Hose water and dust must not get in at the sawn ends of a lamp, where an aluminium trough and a plastic cover finish flush, so a seal is needed between them and a flat end plate; at two a lamp that makes 10,000 a year. Stops on the plate hold the gap at 6.3 mm, but between -20 and 60 °C the cover's end moves 0.5 mm either way while the trough's stays put. With y from the centre plane and h from the back of the lamp's end caps, the stops are 9 mm round at (±14.5, 16) and (±46.5, 38.5), and a wire grommet 13 mm across stands out at (0, 30); the ends to be covered lie in an outline with half-corners (43.3, 3), (59, 30.9), (60, 49.3), (43.9, 78.5), (24.5, 85), rounded 2.5, 9, 9, 9 and 12 mm, which the trough follows and the cover stays at least 1 mm inside, and a cap's surrounding skirt leaves at least 0.5 mm beyond it.

Solid rubber seals well at 10 to 30% squeeze, and here the gap itself changes by 1 mm. A 4 mm sheet set to the same 21% would run from about 9 to 34%. An 8 mm sheet squeezed to 6.3 mm stays between 15 and 28% at nominal sizes, so the pad is 8 mm thick.

Silicone keeps its spring at -20 °C, and a soft 30 Shore A grade follows the moving edge without pushing hard on it.

The pad covers the whole section, so one flat piece seals trough and cover together with no joints at the corners. Four 9 mm holes pass the stops, and a 15 mm hole clears the grommet. It is cut from sheet on a steel-rule die. All webs between holes and edges are at least 8 mm, as wide as the sheet is thick, so they cut cleanly.

The part in CadQuery (millimetres):

```python
"""End pad."""

import cadquery as cq

HALF_WIDTH, HEIGHT = 63, 88
CORNERS = [(45, 0), (62, 30), (HALF_WIDTH, 50), (46, 81), (25, HEIGHT)]  # one side of the cap's mouth
CORNER_RADII, LEAST_RADIUS = [5, 12, 12, 12, 15], 2.5
INSET = 3  # the pad lies so far inside the cap's outline
PORTS = [(14.5, 16), (46.5, 38.5)]
PAD = 8
BOSS_D = 9
WIRE_H = 30
GROMMET_D = 15


def both_sides(half):
    """The places of one side, then their mirror images, in order round the section."""
    return [*half, *((-y, h) for y, h in reversed(half))]


pad = (
    cq.Workplane("XY")
    .polyline(both_sides(CORNERS))
    .close()
    .offset2D(-INSET, "intersection")
    .extrude(PAD)
)
for (y, h), radius in zip(both_sides(CORNERS), CORNER_RADII + CORNER_RADII[::-1]):
    corner = cq.selectors.NearestToPointSelector((y, h, PAD / 2))
    pad = pad.edges("|Z").edges(corner).fillet(max(radius - INSET, LEAST_RADIUS))

pad = (
    pad.faces(">Z")
    .workplane(origin=(0, 0, 0))
    .pushPoints(both_sides(PORTS))
    .hole(BOSS_D)
    .pushPoints([(0, WIRE_H)])
    .hole(GROMMET_D)
)

result = pad
```
